A wheel in a servo's train has to turn round a fixed post. All heights are from the deck on which the post stands, in mm.

The post is 5.6 across and 4.7 high, on the wheel's own axis. Above it, a steel pinion runs on a pin. Its end, turned down to tooth stubs 3.55 across, reaches from 4.75 to 6.85, and the wheel must be pressed on there. The wheel is driven at 4.33 to 1 by a 9-tooth pinion, 7.2 away: module 0.3, 20 degrees, profile shift +0.45, teeth from 1.1 to 3.25.

Keep clear of screw heads up to 1.3. On the driving pinion's axis, a 5.3 gear starts at 3.3 and an 11.4 wheel at 7.35. Torque is about 0.06 N m in a stall. Allow for float of 0.05 down and 0.15 up, and for 0.03 of backlash. We need 30,000 a year.

The driving teeth lie beside the post and the pinion's seat lies above it, so the wheel is shaped like a hat. The toothed rim is the brim, and the crown carries the press fit.

The rim has 39 teeth, 12.0 mm across, and is 1.2 mm wide. It runs 0.3 mm above the screw heads and 0.5 mm below the neighbouring gear. A hollow, 6 mm across and 3.35 mm deep, clears the post by 0.2 mm a side and 0.25 mm on top. The crown is 7.8 mm across, which leaves a 0.9 mm wall and passes the 5.3 mm gear with over 0.6 mm to spare.

The 3.5 mm bore grips the pinion's stubs over 1.8 mm. They bite into the brass, so no key is needed.

Free-cutting brass suits the shape, which is turned from bar and then hobbed. Bore, crown and tooth tips are turned in one holding, so that they run true to each other.

The model, in build123d:

```python
"""Second wheel. Hat-shaped, to sit over the post.

It is drawn from the underside of its rim, which runs 1.6 above the deck. The heights named below, such as DECK_Z, are from the underside of the servo's case, where the deck is at 20.
"""

import math
from collections import namedtuple
from build123d import *

Teeth = namedtuple("Teeth", "module count angle shift trim backlash", defaults=(0, 0))
WHEEL_1_TEETH = Teeth(0.3, 39, 20, -0.45, backlash=0.03)
WHEEL_2_TEETH = WHEEL_1_TEETH
WHEEL_3_TEETH = Teeth(0.3, 37, 25, -0.4, trim=0.1, backlash=0.02)


def tip_d(teeth):
    return teeth.module * (teeth.count + 2 + 2 * (teeth.shift - teeth.trim))


HIGH_SEAM = 20
COVER_WALL = 1
LEAD_IN = 0.3
SHOULDER_Z = 31
CEILING_Z = SHOULDER_Z - COVER_WALL
DECK_Z = HIGH_SEAM
END_PLAY = 0.05
END_FLOAT = 0.2
GEAR_GAP = 0.5  # between gears that pass over each other; 0.25 of it is left when they float toward each other
BUSH_PROUD = 0.2
COVER_BUSH_Z = CEILING_Z - BUSH_PROUD
EDGE = 0.1  # chamfer on gear blanks
Wheel = namedtuple("Wheel", "teeth width bore")
WHEEL_1, WHEEL_2, WHEEL_3 = Wheel(WHEEL_1_TEETH, 0.8, 2.8), Wheel(WHEEL_2_TEETH, 1.2, 3.5), Wheel(WHEEL_3_TEETH, 2.3, 4.5)
GEAR_1_Z = DECK_Z + BUSH_PROUD + END_PLAY
GEAR_3_TOP = COVER_BUSH_Z - END_FLOAT + 2 * END_PLAY
WHEEL_1_Z = GEAR_1_Z + END_PLAY
WHEEL_2_Z = WHEEL_1_Z + WHEEL_1.width + GEAR_GAP
WHEEL_3_Z = GEAR_3_TOP - END_PLAY - WHEEL_3.width
UNDER_WHEEL_3 = WHEEL_3_Z - GEAR_GAP  # the hat ends here
HAT_D, HAT_H, HAT_BORE, HAT_DEPTH = 7.8, UNDER_WHEEL_3 - WHEEL_2_Z, 6, 3.35


def level(z):
    return Plane.XY.offset(z)


def half_section(points, x=0, y=0):
    """(radius, z) points about an upright axis."""
    with BuildSketch(Plane(origin=(x, y, 0), x_dir=(1, 0, 0), z_dir=(0, -1, 0))) as section:
        with BuildLine():
            Polyline(*points, close=True)
        make_face()
    return section.sketch


def tooth_gaps(z, teeth):
    """What the hob takes from the blank of an involute gear with a tooth on +x."""
    m, n, pressure = teeth.module, teeth.count, math.radians(teeth.angle)
    pitch_r = m * n / 2
    base_r, root_r, out_r = pitch_r * math.cos(pressure), pitch_r + m * (teeth.shift - 1.25), tip_d(teeth) / 2 + m / 40
    thickness = m * (math.pi / 2 + 2 * teeth.shift * math.tan(pressure)) - teeth.backlash

    def flank(r, side):
        roll = math.acos(min(base_r / r, 1))
        half_tooth = thickness / (2 * pitch_r) + (math.tan(pressure) - pressure) - (math.tan(roll) - roll)
        return r * math.cos(math.pi / n - half_tooth), side * r * math.sin(math.pi / n - half_tooth)

    radii = [max(base_r, root_r) + (out_r - max(base_r, root_r)) * (k / 5) ** 1.5 for k in range(6)]
    with BuildLine() as one_pitch:
        for side in (1, -1):
            Spline(*[flank(r, side) for r in radii])
            if root_r < base_r:
                Line(flank(root_r, side), flank(base_r, side))
        ThreePointArc(flank(root_r, 1), (root_r, 0), flank(root_r, -1))
        Line(flank(out_r, 1), Vector(flank(out_r, -1)).rotate(Axis.Z, 360 / n))
    toothed = Wire([edge.rotate(Axis.Z, (k + 0.5) * 360 / n) for k in range(n) for edge in one_pitch.edges()])
    with BuildSketch(level(z)) as gaps:
        add(Face(Wire.make_circle(out_r + m), [toothed]))
    return gaps.sketch


def rim_contour(teeth, width, z=0):
    tip_r = tip_d(teeth) / 2
    return [(tip_r - EDGE, z), (tip_r, z + EDGE), (tip_r, z + width - EDGE), (tip_r - EDGE, z + width)]


def bore_contour(d, z0, z1):
    """A bore from the top down, with a lead-in at the top."""
    return [(d / 2 + EDGE, z1), (d / 2, z1 - EDGE), (d / 2, z0)]


def hat_contour():
    return rim_contour(WHEEL_2.teeth, WHEEL_2.width) + [(HAT_D / 2, WHEEL_2.width), (HAT_D / 2, HAT_H - LEAD_IN), (HAT_D / 2 - LEAD_IN, HAT_H)]


with BuildPart() as gear:
    inside = bore_contour(WHEEL_2.bore, HAT_DEPTH, HAT_H) + [(HAT_BORE / 2, HAT_DEPTH), (HAT_BORE / 2, 0)]
    revolve(half_section(hat_contour() + inside), Axis.Z)
    extrude(tooth_gaps(0, WHEEL_2.teeth), WHEEL_2.width, clean=False, mode=Mode.SUBTRACT)

result = gear.part
```
